- Job: rear half of a drone's tilting camera head. It closes the head and holds the servo that tilts it.
- Datum: the tilt axis at mid-width; y to the rear. The front half meets it at y = 0.
- Front half: 20 mm high and 26 mm wide at most, and on each side half a drum of 7.4 mm radius out to x = ±17 and half a journal out to x = ±19.3. Screw bosses at x = ±6.6, z = -6.7. Two ribs end 0.08 mm ahead of the servo, from z = 2 to its top, and keep it in.
- Servo: x = -6.5 to 8.3, y = ±3.2, z = -3.2 to 8.4, its shaft on the axis toward +x. It reacts with up to 20 N mm about the axis, and its leads leave on the other side.
- Yoke: half bearings for journals 5.8 mm across, from x = ±17 to ±19.3. Leads pass out through the one at -x, and the servo's shaft, 3 mm across, through the one at +x to the yoke, which holds it.
- A fixed bar lies 13.1 mm behind the axis while the head tilts from level to straight down.
- One to a drone, 200,000 a year.

The servo's reaction is small, 20 N mm over at least 6 mm of its height, or about 3 N, so plain ribs can hold it. They are moulded into the shell in ABS: a wall under the servo, two pads over it and a stop at each end, all with 0.08 mm of play at the split, which the draft narrows to 0.05 mm at the servo's back. Two more ribs carry its back and leave room behind it; with the front half's two ribs they take the reaction, at a lever of 6.4 mm or more. The servo drops in from the front, and no screw is spent on it.

The shell is 7.5 mm deep with 1.1 mm walls. Its far corners turn at a radius of about 12.4 mm, 0.7 mm clear of the bar.

On each side, half a drum of 7.4 mm radius ends in half a journal. Both journals are hollow, 3.8 mm inside. One lets the servo's shaft through to the yoke; through the other the leads leave on the axis, where tilting moves them least.

Two screw wells let 1.7 mm screws in from behind and sink their heads. Every feature points along y, so the mould needs no slides.

The model, in CadQuery:

```python
"""Camera back."""

import math
import cadquery as cq

WALL, THIN = 1.3, 1.1
DRAFT = 1
FINE_DRAFT = 0.6
CLEAR_D = 1.9
HEAD_ROOM_D = 3.7
HEAD = [(9.8, -10, 1.6), (10.3, -1.5), (13, 6.4, 1.6), (10.2, 10, 1.6)]
HEAD_BACK = 7.5
DRUM_R, DRUM_X, JOURNAL_R, JOURNAL_X, JOURNAL_BORE_R = 7.4, 17, 2.9, 19.3, 1.9
HEAD_SCREW = (6.6, -6.7)
SERVO_X = (-6.5, 8.3)
SERVO_W = 6.4
SERVO_TOP = 8.4
POCKET_PLAY = 0.08
SIDES = (1, -1)


def slope(degrees):
    return math.tan(math.radians(degrees))


def rect(x0, x1, z0, z1):
    (x0, x1), (z0, z1) = sorted((x0, x1)), sorted((z0, z1))
    return [(x0, z0), (x1, z0), (x1, z1), (x0, z1)]


def whole(half):
    """An outline from its right half."""
    return half + [(-p[0], *p[1:]) for p in reversed(half)]


def outline(points, inset, y):
    """A closed wire at y through corners (x, z) or (x, z, radius), anticlockwise, moved inward by inset."""
    corners, spots = [], [cq.Vector(p[0], p[1], 0) for p in points]
    for k, (p, spot) in enumerate(zip(points, spots)):
        a = (spot - spots[k - 1]).normalized()
        b = (spots[(k + 1) % len(spots)] - spot).normalized()
        turn = math.atan2(a.cross(b).z, a.dot(b))
        inward = cq.Vector(-a.y - b.y, a.x + b.x, 0).normalized()
        spot = spot + inward * (inset / math.cos(turn / 2))
        r = p[2] - inset if len(p) > 2 else 0
        run = r * math.tan(abs(turn) / 2)
        middle = spot + inward * (r / math.cos(turn / 2) - r)
        corners.append((r, *((v.x, v.y) for v in (spot - a * run, middle, spot + b * run))))
    path = cq.Workplane("XZ", origin=(0, y, 0)).moveTo(*corners[-1][3])
    for r, start, middle, end in corners:
        path = path.lineTo(*start)
        if r:
            path = path.threePointArc(middle, end)
    return path.wire().val()


def drawn(points, y0, y1, lean=DRAFT, inset=0):
    """A drafted extrusion: the outline holds at y0 and narrows by lean toward y1."""
    far = inset + (y1 - y0) * slope(lean)
    return cq.Solid.makeLoft([outline(points, inset, y0), outline(points, far, y1)], True)


def pin(x, z, y0, y1, d, lean):
    """A round boss or core pin: d across at y0, narrowing by lean toward y1."""
    h = y1 - y0
    return cq.Solid.makeCone(d / 2, d / 2 - h * slope(lean), h, cq.Vector(x, y0, z), cq.Vector(0, 1, 0))


def drums(inset=0):
    """The back half of the drum and the journal on each side of the head, or with an inset their hollow."""
    r, x = DRUM_R - inset, DRUM_X - inset
    if inset:
        bore = JOURNAL_R - (JOURNAL_R - JOURNAL_BORE_R) * inset / THIN
        profile = [(8, 0), (JOURNAL_X + 1, 0), (JOURNAL_X + 1, bore), (x, bore), (x - 0.2, r - 0.3), (8, r - 0.3)]
    else:
        groove = [(15.7, r), (15.5, r - 0.3), (15.1, r - 0.3), (14.9, r)]
        profile = [(9, 0), (JOURNAL_X, 0), (JOURNAL_X - 0.05, JOURNAL_R), (x, JOURNAL_R), (x - 0.2, r), *groove, (9, r)]
    return (
        cq.Workplane("XZ")
        .polyline(profile)
        .close()
        .revolve(180, (0, 0, 0), (-1, 0, 0))
        .mirror("YZ", union=True)
    )


def head_body(inset=0):
    """The back half of the camera head, or with an inset the room in it."""
    return cq.Workplane(obj=drawn(whole(HEAD), 0, HEAD_BACK - inset, DRAFT, inset)).union(drums(inset))


x, z = HEAD_SCREW
back = head_body().cut(head_body(THIN))
for s in SIDES:  # screw wells, and the ribs that the servo's back lies on
    back = back.union(pin(s * x, z, 0, HEAD_BACK - 0.5, HEAD_ROOM_D + 2 * THIN, -FINE_DRAFT))
    back = back.cut(cq.Solid.makeCylinder(CLEAR_D / 2, WALL, cq.Vector(s * x, 0, z), cq.Vector(0, 1, 0)))
    back = back.union(drawn(rect(s * 4, s * 5, -SERVO_W / 2 - 0.5, SERVO_TOP + 0.5), SERVO_W / 2, HEAD_BACK - 0.5, -DRAFT))

# The servo's cradle: a wall under it, two pads over it and a stop at each end
low, high, roof_z = -SERVO_W / 2 - POCKET_PLAY, SERVO_TOP + POCKET_PLAY, HEAD[-1][1] - 0.6
stops = [rect(end + way * POCKET_PLAY, end + way * (POCKET_PLAY + 1), 4.5, roof_z) for end, way in zip(SERVO_X, (-1, 1))]
cradle = [rect(-x + 1, x - 1, low - 1, low), *(rect(s * 4, s * 5, high, roof_z) for s in SIDES), *stops]
for rib in cradle:
    back = back.union(drawn(rib, 0, HEAD_BACK - 0.5, -FINE_DRAFT))

# Counterbores for the screw heads
for s in SIDES:
    back = back.cut(pin(s * x, z, WALL, HEAD_BACK + 1, HEAD_ROOM_D, -FINE_DRAFT))

result = back
```
